A robot's crank turns on the shoulder axis and pushes a rod by a pin. The rod runs between two cheeks. The outer one is a casting. Design the inner one, which also carries a counterweight. 400 a year.

Positions are in mm from the shoulder axis, with the crank level:
- Joint with the casting, a flat face: M8 threads at 22 behind and 76 below, 58 and 66, 81 and 28; 8 mm dowels at 40 and 73, 78 and 52.
- Pin: 135 behind, level with the axis. Its tapered roller bearing has an outer ring 47 × 11.5 mm, whose back lies 2 mm inside the joint face. A spacer with a 40 mm rim passes toward the rod. The load is about 3 kN.
- Counterweight: about 9 kg, on two M10 screws 215 behind, 22 and 49 above, against the face away from the rod.
- An arm's hub of 63 mm radius turns in the middle.
- The rod and its own bearings must go in before this cheek.

Since the rod has to be in place first, this cheek must come off, and a flat plate on two dowels and three M8 screws is the simplest way. S355 plate, 15 mm thick, is plasma-cut, so it needs no pattern. Seat and holes follow on the mill.

The bearing seat is 13 mm deep from the side away from the rod. That leaves a 2 mm lip, which the ring's back rests on. The lip is open to 41 mm, so it centres the spacer's 40 mm rim.

The plate wraps round the hub at a radius of 65.5 mm, 2.5 mm clear. Behind the pin it simply runs on to the counterweight, so there is no separate bracket. Two 11 mm holes take its screws.

The dowel holes are 43 mm apart and reamed in one set-up, to keep the pin's two bearings in line.

CAD program (build123d, mm):

```python
"""Crank plate. The crank's inner cheek, which runs on to carry the counterweight.
It lies flat, with the shoulder axis as z: -x is behind and y is above. The joint face is at z = 15, and the counterweight's face at z = 0."""

import math
from typing import NamedTuple
from build123d import *

LEVER = 135  # from the shoulder axis to the pin
LEAD_IN = 0.5
NIP = 0.02
PITCH = {3: 0.5, 4: 0.7, 5: 0.8, 6: 1, 8: 1.25, 10: 1.5, 12: 1, 16: 1.5, 25: 1.5}  # M12, M16 and M25 are fine threads
CLEAR = {3: 3.4, 4: 4.5, 5: 5.5, 6: 6.6, 8: 9, 10: 11, 16: 18}
DRILL_POINT = 140


def above(z):
    return Plane.XY.offset(z)


def below(z):
    return Plane((0, 0, z), (1, 0, 0), (0, 0, -1))


class Holes(NamedTuple):
    """Like holes, sunk from a plane that looks out of the piece. kind: drill, ream or tap. head: counterbore (d, depth). sink: countersink's diameter."""
    plane: Plane
    at: list
    d: float
    depth: float
    kind: str = "drill"
    head: tuple = ()
    sink: float = 0

    @property
    def pilot(self):
        """Diameter and depth of the drill that goes first."""
        if self.kind == "tap":
            return round(self.d - PITCH[self.d] + 0.01, 1), self.depth + 2 * PITCH[self.d]
        return (round(self.d) - 0.25, self.depth + 1) if self.kind == "ream" else (self.d, self.depth)

    def places(self, lift=0):
        return [self.plane.location * Pos(x, y, lift) for x, y in self.at]


class Bore(NamedTuple):
    """A flat-bottomed round room, sunk from a plane that looks out of the piece. A fit has a lead-in. rough: the hole that is there before."""
    plane: Plane
    d: float
    depth: float
    fit: bool = True
    rough: float = 0

    def then(self, d, depth, fit=False):
        """The narrower bore that goes on from this one's floor."""
        return Bore(self.plane.offset(-self.depth), d, depth, fit, self.rough)


def spun(points):
    """The solid of revolution of an (r, z) outline."""
    with BuildPart() as solid:
        with BuildSketch(Plane.XZ):
            Polygon(*points, align=None)
        revolve(axis=Axis.Z)
    return solid.part


def outline(points):
    """A sketch through (x, y) or (x, y, corner radius)."""
    plain = [p[:2] for p in points]
    clockwise = sum(a[0] * b[1] - b[0] * a[1] for a, b in zip(plain, plain[1:] + plain[:1])) < 0
    with BuildSketch() as sketch:
        Polygon(*plain[::-1 if clockwise else 1], align=None)
        for x, y, radius in (p for p in points if len(p) == 3):
            fillet(sketch.vertices().sort_by_distance((x, y, 0))[0], radius)
    return sketch.sketch


def cut(*rooms):
    add(list(rooms), mode=Mode.SUBTRACT)


def bore(*groups):
    """Sinks named bores into the part that is being built."""
    for plane, d, depth, fit, _ in (each for group in groups for each in group.values()):
        mouth = [(d / 2, -LEAD_IN), (d / 2 + LEAD_IN, 0)] if fit else [(d / 2, 0)]
        cut(plane.location * spun([(0, -depth), (d / 2, -depth), *mouth, (0, 0)]))


def lipped(seat, lip, depth):
    return {"bearing seat": seat, "its lip": seat.then(lip, depth)}


def drill(*rows):
    """Sinks rows of holes into the part that is being built."""
    for row in rows:
        r, (d, deep) = row.d / 2, row.pilot
        points = [(0, -deep - d / 2 / math.tan(math.radians(DRILL_POINT / 2))), (d / 2, -deep)]
        points += [(d / 2, -row.depth), (r, -row.depth)] if d != row.d else []
        if row.head:
            points += [(r, -row.head[1]), (row.head[0] / 2, -row.head[1]), (row.head[0] / 2, 0)]
        else:
            points += [(r, r - row.sink / 2), (row.sink / 2, 0)] if row.sink else [(r, 0)]
        room = spun(points + [(0, 0)])
        cut(*[place * room for place in row.places()])


PIN_BEARING = 47
PIN_LIP = 41
CRANK_BLOCK = 27
CRANK_PLATE_T = 15
CRANK_CLEAR = 65.5
CRANK_ARM = [(-8, -99, 4), (-62, -84, 30), (-166, -32, 30), (-166, 32, 28), (-118, 32, 20), (-60, -21), (-8, -56)]
CRANK_TAPS = Holes(below(CRANK_BLOCK), [(-22, 76), (-58, 66), (-81, 28)], 8, 18, "tap")
CRANK_DOWELS = Holes(below(CRANK_BLOCK), [(-40, 73), (-78, 52)], 8, 12, "ream")
CRANK_PLATE = [*CRANK_ARM[:2], (-168, -32, 30), (-200, 8, 20), (-232, 8, 6), (-232, 63, 6), (-178, 63, 10), *CRANK_ARM[4:]]
WEIGHT_BOLTS = [(-215, 22), (-215, 49)]
CRANK_PLATE_BORES = lipped(Bore(below(0).shift_origin((-LEVER, 0, 0)), PIN_BEARING - NIP, 13, rough=36), PIN_LIP, 2.3)


def clear_of_hub(points, more=0):
    with BuildSketch() as sketch:
        add(outline(points))
        Circle(CRANK_CLEAR + more, mode=Mode.SUBTRACT)
    return sketch.sketch


CRANK_PLATE_DOWELS = Holes(below(0), CRANK_DOWELS.at, 8, 16, "ream")
CRANK_PLATE_HOLES = [Holes(below(0), CRANK_TAPS.at, CLEAR[8], 16), Holes(above(CRANK_PLATE_T), WEIGHT_BOLTS, CLEAR[10], 16)]


def lift(frame, z):
    return frame * Pos(0, 0, z)


with BuildPart() as piece:
    extrude(clear_of_hub(CRANK_PLATE), CRANK_PLATE_T)
    drill(CRANK_PLATE_DOWELS, *CRANK_PLATE_HOLES)
    bore(CRANK_PLATE_BORES)

result = piece.part
```
